- Seals and holds the flat lead where it leaves a small servo's case.
- The lead: five cores side by side, each 0.9 mm across.
- Datum: outer face of the case's end wall, x outward. The opening is 6.6 wide and 3.0 high, split at mid-height between two case parts that close on it. The thicker of their walls is 1.5.
- The lead gets tugged when the plug is pulled, and pushed when it is stowed.
- Gear grease inside; dust and splashes outside.
- Outside, a slot 12 wide in the truck's mount leaves room for it.
- 100,000 a year.

Grease on one side and water on the other point to nitrile rubber, moulded. The case closes on the opening from above and below, so the seal can come from squeeze.

I make the neck 0.45 larger than the opening each way, 7.05 × 3.45. In height that is 13 percent of squeeze, which also closes the slot onto the cores. The slot is 4.6 × 0.95 for a lead of 4.5 × 0.9, so the lead slides in freely beforehand and can be bonded there.

A flange 1 mm thick stands on each side of the wall, 8.0 × 4.4. The inner one takes a pull on the lead, the outer one a push. The neck between them is 1.6 long, 0.1 more than the thicker wall, so the flanges drop over it without being forced.

The part in CadQuery (millimetres):

```python
"""Grommet. Along x, with its origin in the outer face of the case."""

import cadquery as cq

MIDDLE_WALL = 1.5
CORE_WIRE_D = 0.9
WAYS = 5
GROMMET_W, GROMMET_H, GROMMET_LIP, GROMMET_FLANGE, GROMMET_SQUEEZE = 6.6, 3, 0.7, 1.0, 0.45

neck = MIDDLE_WALL + 0.1
flange = (
    cq.Workplane("YZ")
    .rect(GROMMET_W + 2 * GROMMET_LIP, GROMMET_H + 2 * GROMMET_LIP)
    .extrude(GROMMET_FLANGE)
    .edges("|X")
    .fillet(0.8)
)
slot = (
    cq.Workplane("YZ")
    .rect(WAYS * CORE_WIRE_D + 0.1, CORE_WIRE_D + 0.05)
    .extrude(4, both=True)
    .edges("|X")
    .fillet(0.3)
)
grommet = (
    cq.Workplane("YZ")
    .rect(GROMMET_W + GROMMET_SQUEEZE, GROMMET_H + GROMMET_SQUEEZE)
    .extrude(-neck)
    .union(flange)
    .union(flange.translate((-neck - GROMMET_FLANGE, 0, 0)))
    .cut(slot)
)

result = grommet
```
